Near the rear end of each tail boom, just ahead of the fin, a carbon tube of 22 mm must be held in line with the boom's thin shell. There the shell is 40 mm wide outside, with round top and bottom, about 70 mm high and 1.2 mm thick; strips 14 mm wide and 1 mm thick back its top and bottom seams, and the tube's axis lies 1 mm above the middle of the height. A hard landing loads the tube's end with about 50 N, cables run inside the tube, and 120 are needed a year.

Its neighbours set the outline, so what I choose is the material, the thickness and whether to hollow it.

It is a solid disc of 4 mm birch plywood, 37.3 mm wide and 67.1 high, cut by laser. Four millimetres give the tube and the shell a bond line wide enough for 50 N, and the laser holds the 22.1 mm hole true to the outline, which keeps tube and shell in line.

The boom tapers, so I set top and bottom each at its tighter face; then neither face presses on the soft shell. Notches 1.06 mm deep at top and bottom let the seam strips run through. Beside the tube only 7.6 mm of wood remains, and the cables need no passage of their own, so I cut no further opening.

The model, in CadQuery:

```python
"""Boom former 4, the rearmost. x runs across the boom from its middle, y up from the runway, z forward from the middle of the plywood."""

import cadquery as cq

BOND, SKIN_BOND = 0.06, 0.14  # round a tab or tube; under a formed skin
PLAY = 0.25
PLY = 4
BOOM_WIDTH = 40
BOOM_WALL = 1.2
BOOM_OUTLINE = [(1080, 425), (50, 489, 110), (-29, 452, 36), (-29, 386, 30), (1080, 358)]
BOOM_TUBE_D = 22
BOOM_TUBE_Z = 396
BOOM_FORMER_Y = (285, 490, 750, 1000)
SEAM_STRIP = (14, 1, 900)


def boom_edge(y, side):
    """Height of the boom's top (side 1) or bottom (-1), aft of the wing's leading edge."""
    (y0, z0, *_), (y1, z1, *_) = BOOM_OUTLINE[:2] if side > 0 else BOOM_OUTLINE[-2:]
    return z0 + (z1 - z0) * (y - y0) / (y1 - y0)


number = 4

y, inset, notch = BOOM_FORMER_Y[number - 1], BOOM_WALL + SKIN_BOND, SEAM_STRIP[1] + BOND
top, bottom = boom_edge(y + PLY / 2, 1) - inset, boom_edge(y - PLY / 2, -1) + inset

middle = cq.Workplane("XY", origin=(0, (top + bottom) / 2, 0))
outer = middle.slot2D(top - bottom, BOOM_WIDTH - 2 * inset, 90).extrude(PLY / 2, both=True)
seam = middle.box(SEAM_STRIP[0] + PLAY, 200, PLY)
inner = middle.slot2D(top - bottom - 2 * notch, BOOM_WIDTH - 2 * (inset + notch), 90).extrude(PLY / 2, both=True)
tube = (
    cq.Workplane("XY", origin=(0, BOOM_TUBE_Z, 0))
    .circle(BOOM_TUBE_D / 2 + 0.05)
    .extrude(PLY, both=True)
)

result = outer.cut(seam).union(inner).cut(tube)
```
